Design the cover for a drone's satellite antenna, which sits out on an arm in rain and sun and takes the knocks of packing. Signals must pass through it.

The antenna stands on a flat tray, taken as z = 0. Its foot is 36 mm in diameter and 3 mm high; the rest is 26 mm in diameter and ends at z = 25. Leave air round it. The tray is 49 mm across. It has a raised ring on the same centre, 45.2 mm outside at its foot, 44.6 mm at its top and 1.5 mm high, which should locate your part and keep water out. Two 2.4 mm holes lie 25.5 mm either side of centre, through ears on the tray's edge that are 6 mm across, 3 mm thick and flush with its top. Thread-forming screws of 2.2 × 9.5 mm come up through them, their heads bearing at z = -3. An aircraft has two antennas, so the year's need is 40,000.

Metal or carbon would screen the antenna, so this is PC-ABS, which lets the signals through and stands knocks. Plain PC-ABS turns brittle in the sun, so order a UV-stabilised grade. It needs only a two-part mould.

The cap is a blunt cone, 49 mm across at the rim, 40 mm at the top and 30 mm high. The slope releases it from the mould and sheds rain, and a 3.5 mm radius rounds the top edge. The wall runs from about 1.5 to 2.2 mm, with a 1.8 mm roof. That leaves 3.2 mm above the antenna and about 4 mm beside its foot.

The rim is 45.4 mm across inside, 0.1 mm a side over the foot of the tray's ring. Both narrow upward, and the gap at the ring's top is 0.17 mm.

The screws lie outside that bore, so each gets a column 5.4 mm across and 8.5 mm high on the outside of the wall. A screw enters by 9.5 - 3 = 6.5 mm. The 1.75 mm pilot hole is 7.2 mm deep, so it cannot bottom, and the column stays closed at the top against water.

The model, in FreeCAD:

```python
"""Antenna cap. The tray's face, z = 0 in the brief, is at z = 42 here, and its centre at x = 19.5, y = 0."""

import math
import FreeCAD as App
import Part
from FreeCAD import Vector

DRAFT = 1.0
SMALL_PILOT = 1.75
SPIGOT_Z = 42
MAST_X = 19.5
CAP_D, CAP_TOP_D, CAP_Z, CAP_SCREWS = 49, 40, 72, [(MAST_X, y) for y in (-25.5, 25.5)]


def lean(height, draft):
    return abs(height) * math.tan(math.radians(draft))


def turned(profile, spot):
    """A profile of (radius, height) revolved at the spot."""
    points = [Vector(r, 0, z) for r, z in profile]
    face = Part.Face(Part.makePolygon(points + points[:1]))
    solid = face.revolve(Vector(0, 0, 0), Vector(0, 0, 1), 360)
    return solid.translated(Vector(spot[0], spot[1], 0))


def posts(d, z0, z1, spots, draft=DRAFT):
    """Drafted round bosses, d across at z0."""
    return [Part.makeCone(d / 2, d / 2 - lean(z1 - z0, draft), z1 - z0, Vector(x, y, z0)) for x, y in spots]


def holes(d, z0, z1, spots):
    return [Part.makeCylinder(d / 2, z1 - z0, Vector(x, y, z0)) for x, y in spots]


def make_antenna_cap():
    r, top, spot = CAP_D / 2, CAP_TOP_D / 2, (MAST_X, 0)
    cap = turned([(0, SPIGOT_Z), (r, SPIGOT_Z), (r - 0.1, SPIGOT_Z + 3), (r - 0.9, SPIGOT_Z + 4), (top, CAP_Z), (0, CAP_Z)], spot)
    rim = [e for e in cap.Edges if e.Length > 1 and e.CenterOfMass.z > CAP_Z - 0.01 and isinstance(e.Curve, Part.Circle)]
    cap = cap.makeFillet(3.5, rim)
    cap = cap.fuse(posts(5.4, SPIGOT_Z, SPIGOT_Z + 8.5, CAP_SCREWS)).removeSplitter()
    cap = cap.cut(turned([(0, SPIGOT_Z), (r - 1.8, SPIGOT_Z), (top - 1.4, CAP_Z - 3.5), (top - 3, CAP_Z - 1.8), (0, CAP_Z - 1.8)], spot))
    cap = cap.cut(holes(SMALL_PILOT, SPIGOT_Z, SPIGOT_Z + 7.2, CAP_SCREWS))
    return cap.removeSplitter()


result = make_antenna_cap()
Part.show(result)
```
